A steel roof inside a switchgear cell has a grille that lets arc gas up into the busbar chamber. Something must keep it shut in normal service and give way by itself at a low pressure. Take the grille's centre as datum: its slots cover 612 across and 260 front to back. Three M4 threads are in the roof 144 in front of the centre, at the middle and 280 to each side. Live busbars pass overhead, the lowest 190 above the roof. Two steel ribs, each 80 wide and centred 110 left and right, begin 140 behind the centre, with their undersides 5 above the roof. It is dry, at up to about 70 °C, and 300 a year are needed.

A hinged steel flap would stand some 300 high when open, among live bars 190 up. So the panel is a thin insulating leaf that bends instead: G10 laminate, 1 thick, routed from sheet, which needs no tool at 300 a year.

It measures 640 x 310 with corners rounded to 10. That laps the slots by 14 at the sides and 25 at front and back. Three 4.5 holes, 11 from the front edge, hold it; the other three edges are free. It weighs under 0.4 kg, so its own weight hardly resists the gas.

One weakness remains. The rear edge reaches 155 behind the centre, 15 under the two ribs, with 4 of air there. The leaf must bow and slip out from under them before it opens fully. A test has to show at what pressure it does.

The part in CadQuery (millimetres):

```python
"""Relief panel. y runs toward the back, with the grille's centre at y = 1410; z = 0 is the top of the roof."""

import cadquery as cq

CLEAR = {3: 3.4, 4: 4.5, 5: 5.5, 6: 6.6, 8: 9, 10: 11, 12: 13.5, 16: 17.5}
GRILLE_Y = (1286, 1534)
GRILLE_LEAF, GRILLE_SCREWS = (640, 310, 1), [(x, GRILLE_Y[0] - 20) for x in (-280, 0, 280)]


def mid(pair):
    return (pair[0] + pair[1]) / 2


wide, deep, thick = GRILLE_LEAF
result = (
    cq.Workplane("XY")
    .center(0, mid(GRILLE_Y))
    .rect(wide, deep)
    .extrude(thick)
    .edges("|Z")
    .fillet(10)
    .cut(
        cq.Workplane("XY")
        .pushPoints(GRILLE_SCREWS)
        .circle(CLEAR[4] / 2)
        .extrude(thick)
    )
)
```
